- Keeps a trailer's battery from sliding about on the floor of its steel box.
- Battery: 175 mm fore and aft, 330 mm across, 220 mm high, 30 kg. Datum is its centre, on the floor.
- A separate strap holds it down. The strap's two rods rise 182 mm to each side, with nuts on the floor 11.5 mm across corners.
- The box's rear wall is 101 mm behind the datum.
- The floor is 1.5 mm sheet.
- The battery is lifted in by hand from the front, and cases vary by a millimetre or so.
- Jolts in tow come from every side. Damp may collect.
- 150 a year.

Since the strap deals with lifting, only sideways location is left, and four low rims do that. The tray is 1.5 mm DC01, laser cut and folded up on all sides, then spot welded to the floor.

Inside it measures 178 × 333 mm, which gives the case 1.5 mm of play all round. Outside it is 181 × 336 mm, clear of the rear wall by about 11 mm and of the rod nuts by 8 mm.

The rims stand 20 mm high: enough to hold the case, and low enough to lift 30 kg over. The short rims are the harder worked. One g puts 294 N on a 175 mm rim; at half height that is 294 × 9 / 66 = 40 MPa in the fold.

The corners are left open. That saves four welds and lets water out. It is powder coated with the box.

The model, in FreeCAD:

```python
"""Battery tray. Its four rims locate the case.."""

import FreeCAD as App
import Part
from FreeCAD import Vector

SHEET = 1.5
BATTERY = (175, 330, 220)
TRAY_PLAY, TRAY_RIM = 1.5, 20


def block(half_width, half_length, bottom, radius):
    """A block from bottom up to the rim, with its two lower edges along y rounded."""
    box = Part.makeBox(2 * half_width, 2 * half_length, TRAY_RIM - bottom,
                       Vector(-half_width, -half_length, bottom))
    edges = [e for e in box.Edges
             if abs(e.CenterOfMass.z - bottom) < 1e-5 and abs(e.CenterOfMass.y) < 1e-5]
    return box.makeFillet(radius, edges)


def fold(half_width, half_length):
    """Sheet folded up at both sides, running along y."""
    outside = block(half_width, half_length, 0, 2 * SHEET)
    inside = block(half_width - SHEET, half_length, SHEET, SHEET)
    return outside.cut(inside)


wide, long = (size / 2 + TRAY_PLAY + SHEET for size in BATTERY[:2])
bend = 2 * SHEET
sides = fold(wide, long - bend)
ends = fold(long, wide - bend).rotated(Vector(0, 0, 0), Vector(0, 0, 1), 90)
tray = sides.fuse(ends).removeSplitter()

result = tray
Part.show(result)
```
